- Function: hinge pin fixed to a robot's suspension arm; it rocks 7.25 degrees each way in two plain bushes.
- Datum: the arm's inner face, measured inward unless stated.
- Arm: steel plate 8 mm thick, lying outward of the datum, with a reamed 12 mm hole.
- Bushes: dry polymer, 16 mm bore, each 6 mm long with its flange. The outer faces of their flanges lie at 0.2 and 74.2 mm.
- The pin must hold the arm against sliding out of the bushes, yet let it be taken off for service.
- Worst load: 540 N upward from the wheel, 40 mm outward of the datum. With it, a travel stop pushes the arm level and backward with 350 N, 37 mm inward.
- Room: 82 mm inward, to the edge of a plastic pan; 9.5 mm beyond the arm's outer face, to the turning wheel.
- 6,000 pieces a year, for dry rooms with some floor dust.

A round piece with a running surface, a shoulder and a thread is lathe work, so it is turned from free-cutting steel bar. It is ground to 15.95 mm, which leaves 0.05 mm in the bushes, and thinly zinc plated.

The shoulder bears on the arm's inner face. A spigot of 11.95 mm enters the arm's hole. It is 7 mm long in an 8 mm plate, so a washer and an M6 screw in its tapped end clamp the arm and not the spigot. They also fit in the 9.5 mm beside the wheel.

At the other end a groove 12 mm across and 1.4 mm wide starts 74.4 mm from the shoulder. A snap-on clip there leaves 0.2 mm of play at each flange, and comes off without force on the bushes. The pin ends at 78 mm.

The weakest section is the drilled spigot: 540 N × 40 mm = 21.6 N m and 350 N × 37 mm = 13 N m, at right angles, make 25 N m. On 157 mm³ that is 160 MPa, well below the bar's yield.

CAD program (FreeCAD, mm):

```python
"""Pivot pin. Its shoulder bears on the arm at z = 0."""

import FreeCAD as App
import Part
from FreeCAD import Vector

TAP_DEPTH = 16
PILOT_DEPTH = 20
BUSH_FLANGE = 1
END_PLAY = 0.2
PIN_D = 16
PIN_PLAY = 0.05
PIN_LENGTH = 78
PIN_SPIGOT = (12, 7)
CLIP_GROOVE = (12, 1.4)
FORK_WIDTH = 72
CLIP_REACH = FORK_WIDTH + 2 * (BUSH_FLANGE + END_PLAY)


def edges_at(shape, *heights):
    return [e for e in shape.Edges if any(abs(e.CenterOfMass.z - z) < 0.001 for z in heights)]


def turned(*points):
    """A solid of revolution about Z through (radius, z)."""
    corners = [Vector(r, 0, z) for r, z in points]
    section = Part.Face(Part.makePolygon(corners + corners[:1]))
    return section.revolve(Vector(0, 0, 0), Vector(0, 0, 1), 360)


def end_tap():
    """An M6 hole with its pilot, down from z = 0."""
    return turned((0, 0), (3, 0), (3, -TAP_DEPTH), (2.5, -TAP_DEPTH), (2.5, 1.5 - PILOT_DEPTH), (0, -PILOT_DEPTH))


(groove_d, groove_width), (spigot_d, spigot_length) = CLIP_GROOVE, PIN_SPIGOT
pin = Part.makeCylinder((PIN_D - PIN_PLAY) / 2, PIN_LENGTH, Vector(0, 0, -PIN_LENGTH))
pin = pin.fuse(Part.makeCylinder((spigot_d - PIN_PLAY) / 2, spigot_length)).removeSplitter()
pin = pin.makeChamfer(0.5, edges_at(pin, -PIN_LENGTH, spigot_length))
groove = turned(
    (groove_d / 2, -CLIP_REACH - groove_width),
    (groove_d / 2 + PIN_D, -CLIP_REACH - groove_width),
    (groove_d / 2 + PIN_D, -CLIP_REACH),
    (groove_d / 2, -CLIP_REACH),
)
pin = pin.cut(groove)
pin = pin.cut(end_tap().translated(Vector(0, 0, spigot_length)))

result = pin
Part.show(result)
```
